Around the heated platen of a wafer hot plate lies a frame on which the lid closes. It also has to catch spills. Sizes are from the platen's centre and up from the sheet-metal cover on which the frame lies.

- The cover has 3.4 mm holes at (±153, ±60) and (±90, ±113), reached only from below. Screws may reach 4 mm above it.
- The platen's body, 250 x 180 mm with 5 mm corners, passes through the frame. The platen's top, 280 x 200 mm with 15 mm corners, overhangs it with its underside at 9 mm. Both grow up to 0.8 mm a side.
- 25 ml of solvent running off the top's edge must be held.
- The lid, 330 x 250 mm outside, comes down to 5 mm on its left and right walls, 1.5 mm thick. If dropped it lands with 1.4 x 9.81 x 0.14 = 1.9 J.
- Users wipe the frame with isopropanol.
- 500 a year.

The lid's height asks for a frame 5 mm thick, which is a stock plate size. I laser-cut it from 5052 aluminium, so only the gutter needs milling and the faces stay as rolled. It stays bare, as wiping with isopropanol doesn't harm it.

The gutter is 12 mm wide and 3 mm deep. It starts 4 mm inside the platen's edge and ends 8 mm outside, so drips fall into it whether the platen is cold or hot. Its bottom corners have a 2 mm radius for wiping. It holds (12 x 3 - 1.7) x 947 = 32 ml, against the 25 ml asked, with 2 mm of metal left beneath.

The window, 256 x 186 mm, leaves 3 mm a side round the body. Eight M3 threads take screws from below. They lie 3.5 mm outside the gutter, so they don't drain it.

Outside, the frame is 332 x 252 mm. The lid's side walls land 1 mm inside that edge, on a flat 18 mm wide.

The part in CadQuery (millimetres):

```python
"""Lid seat."""

import cadquery as cq


def corners(x, y):
    return [(-x, -y), (x, -y), (-x, y), (x, y)]


LID_W = 330
SEAT_T = 5
LID_D = 250
GUTTER_OUT, GUTTER_W, GUTTER_H, GUTTER_R = 2, 12, 3, 2  # holds 32 ml
SEAT_SCREWS = corners(153, 60) + corners(90, 113)
PLATEN_W = 280
PLATEN_D = 200
PLATEN_R = 15
GROWTH_GAP = 3
BODY_W, BODY_D, BODY_R = 250, 180, 5


def rounded_plate(width, depth, radius, thickness):
    return cq.Workplane("XY").rect(width, depth).extrude(thickness).edges("|Z").fillet(radius)


def platen_outline(out=0):
    return rounded_plate(PLATEN_W + 2 * out, PLATEN_D + 2 * out, PLATEN_R + out, GUTTER_H)


def platen_window(gap=GROWTH_GAP):
    return rounded_plate(BODY_W + 2 * gap, BODY_D + 2 * gap, BODY_R + gap, SEAT_T)


# spill gutter
gutter = (
    platen_outline(GUTTER_OUT + GUTTER_W / 2)
    .cut(platen_outline(GUTTER_OUT - GUTTER_W / 2))
    .faces("<Z")
    .edges()
    .fillet(GUTTER_R)
    .translate((0, 0, SEAT_T - GUTTER_H))
)

screw_holes = cq.Workplane("XY").pushPoints(SEAT_SCREWS).circle(1.5).extrude(SEAT_T)  # M3

seat = (
    rounded_plate(LID_W + 2, LID_D + 2, 1.5, SEAT_T)
    .cut(platen_window())
    .cut(gutter)
    .cut(screw_holes)
)

result = seat
```
